At the end of each closing run a crank strikes a cushioned tappet, and this shaft swings the tappet 24° in and out of the way. It turns in 12 mm holes in two 4 mm plates with outer faces 60 mm apart. The 8 mm tappet slides square through the axis, 43.3 mm left of the middle between them. Its 20 mm cushions press on the shaft through a flat washer, 8 mm from the axis. At 13 mm to the right, a 12 mm thick arm with a 12 mm bore turns the shaft; its 4 mm cross hole lies 37.6° anticlockwise of the tappet, seen from the right. A loose lever, 8 mm thick with the same bore, starts 37.6 mm to the right. The cushions absorb up to 27 J in 18 mm, so about 2 × 27 / 0.018 = 3 kN. Make 2,000 a year.

The tappet sits outside the plates, so the shaft gets a thick head there and a slim shank through everything else. Both are turned in one piece from C45, and zinc-plated.

The head is 20 mm in diameter with two milled flats, 16 mm apart. One is the seat for the cushions' washer, the other for the nut that holds the tappet back. Between them the 8 mm cross bore guides the tappet over 16 mm.

The blow passes through the shaft's axis and does not twist it, but it bends the shank at the plate: 3,000 N × 13.3 mm / 167 mm³ = 239 MPa. C45 can bear this short peak, but the sharp shoulder there must be tested.

The shank is 11.95 mm throughout, so arm and lever slide on from the right. A 4 mm cross hole pins the arm. Three 9 mm grooves take clips, for the right plate and the loose lever.

The model, in OpenSCAD:

```openscad
// Interlock shaft, stood on its left end: z = 0 is midway between the plates, and +z points to the right.

$fn = 96;
eps = 0.01;

function heading(start, end) = atan2(end[1] - start[1], end[0] - start[0]);

PLAY = 0.05;
SIDE_PLAY = 0.3;
CLIP = [9, 18.5, 1.1];  // DIN 6799 for a 12 mm shaft: groove, outside, thickness
PIN_D = 8;
AXLE_D = 12;
CRANK_T = 10;
BUSH_FLANGE = 2;
HOUSING_IN = 26;
HOUSING_T = 4;
HOUSING_OUT = HOUSING_IN + HOUSING_T;
SECTOR_X = 7;
SECTOR_T = 12;
CAMSHAFT = [184, 134];
CARRIER_X = HOUSING_OUT + BUSH_FLANGE + SIDE_PLAY;
CARRIER_T = 5;
RATCHET_X = CARRIER_X + CARRIER_T + SIDE_PLAY;
HOLD_T = 6;
CRANK_X = -CARRIER_X - HOLD_T - CRANK_T;
PAWL_T = 8;
INTERLOCK = [226, 208];
STOP_R = 40;
STOP_AT = heading(CAMSHAFT, INTERLOCK) + acos(STOP_R / norm(INTERLOCK - CAMSHAFT));
PROP_X = CRANK_X + CRANK_T / 2;
PROP_AT = STOP_AT + 90;
PROP_SEAT = 8;
CUSHION_D = 20;
PROP_PIN_AT = 70;
INTERLOCK_CLIPS = [HOUSING_OUT + 0.2, RATCHET_X - 1.35, RATCHET_X + PAWL_T + 0.2];

groove = CLIP[0];
width = CLIP[2] + 0.05;
head = -HOUSING_OUT - 0.2;
end = PROP_X - CUSHION_D / 2;
tip = INTERLOCK_CLIPS[2] + 3;
lead = 0.4;

// Half section of the shaft, with a lead-in at both ends.
module profile() {
    cushion_r = CUSHION_D / 2;
    axle_r = (AXLE_D - PLAY) / 2;
    difference() {
        polygon([
            [0, end],
            [cushion_r - lead, end],
            [cushion_r, end + lead],
            [cushion_r, head],
            [axle_r, head],
            [axle_r, tip - lead],
            [axle_r - lead, tip],
            [0, tip]
        ]);
        for (x = INTERLOCK_CLIPS)
            translate([groove / 2, x])
                square([AXLE_D - groove / 2, width]);
    }
}

// Hole for a cross pin, through the z axis.
module cross_hole(height, diameter, angle = 0) {
    translate([0, 0, height])
        rotate([0, 90, angle])
            cylinder(d = diameter, h = 120, center = true);
}

// Flats on both sides of the cushion end.
module seats() {
    for (side = [0, 1])
        mirror([side, 0, 0])
            translate([PROP_SEAT, -CUSHION_D, end - eps])
                cube([CUSHION_D - PROP_SEAT, 2 * CUSHION_D, head - end + 2 * eps]);
}

difference() {
    rotate_extrude() profile();
    seats();
    cross_hole(PROP_X, PIN_D);
    cross_hole(SECTOR_X + SECTOR_T / 2, 4, PROP_PIN_AT - PROP_AT);
}
```
